Each finger of a robot's gripper moves on two parallel links, so that it stays straight as it closes. This is the outer of the two.

- It turns on hardened 5 mm pins, 90 mm apart, in the palm and in the finger.
- At both ends it works between flat plates 15 mm apart.
- The inner link is 14 mm wide. Its pins lie 22 mm inboard, measured square to the hand's centre line.
- Both links swing from 4.5° inward to 49.5° outward of that line.
- Loads: 570 N along the link, and 75 N across the plates' plane, acting 135 mm from the palm's pin.
- Dust and mud.
- Ten a year, two for each hand.

The swing settles the width. At 49.5° the links' centre lines are only 22 × cos 49.5° = 14.3 mm apart. With an inner link of 14 mm, this one may be 14 mm wide too, and 0.3 mm remains.

The thickness is 14.2 mm, which leaves 0.4 mm to each plate at the palm and steadies the finger sideways. The 75 N at 135 mm bends the section through the pin hole with 10 N m, or 33 MPa even if this link carries it alone. On the pins, 570 N makes less than 9 MPa.

Aluminium 7075-T6 keeps the hand light and is hard enough to run on the pins. The link is milled from plate in two set-ups, with round ends and holes reamed to 5.03 mm. Both faces are stepped down by 0.6 mm at the finger's end.

The model, in CadQuery:

```python
"""Outer link."""

import cadquery as cq

SIDES = (-1, 1)  # lower and upper face
LOOSE = 0.03
LINK_PIN = 5
LINK_L = 90
LINK_W = 14
LINK_T = 14.2
LINK_STEP = (76, 35, 0.6)  # at the finger's end: distance from the palm's pin, slant and depth


def link_step(z):
    """The outline of the cut that steps the outer link's end."""
    along, slant, _ = LINK_STEP
    return (
        cq.Workplane("XY", origin=(along, 0, z))
        .transformed(rotate=(0, 0, slant))
        .center(15, -4)
        .rect(30, 44)
    )


link = (
    cq.Workplane("XY")
    .pushPoints([(LINK_L / 2, 0)])
    .slot2D(LINK_L + LINK_W, LINK_W)
    .pushPoints([(0, 0), (LINK_L, 0)])
    .circle((LINK_PIN + LOOSE) / 2)
    .extrude(LINK_T / 2, both=True)
)
for s in SIDES:
    link = link.cut(link_step(s * LINK_T / 2).extrude(LINK_STEP[2], both=True))

result = link
```
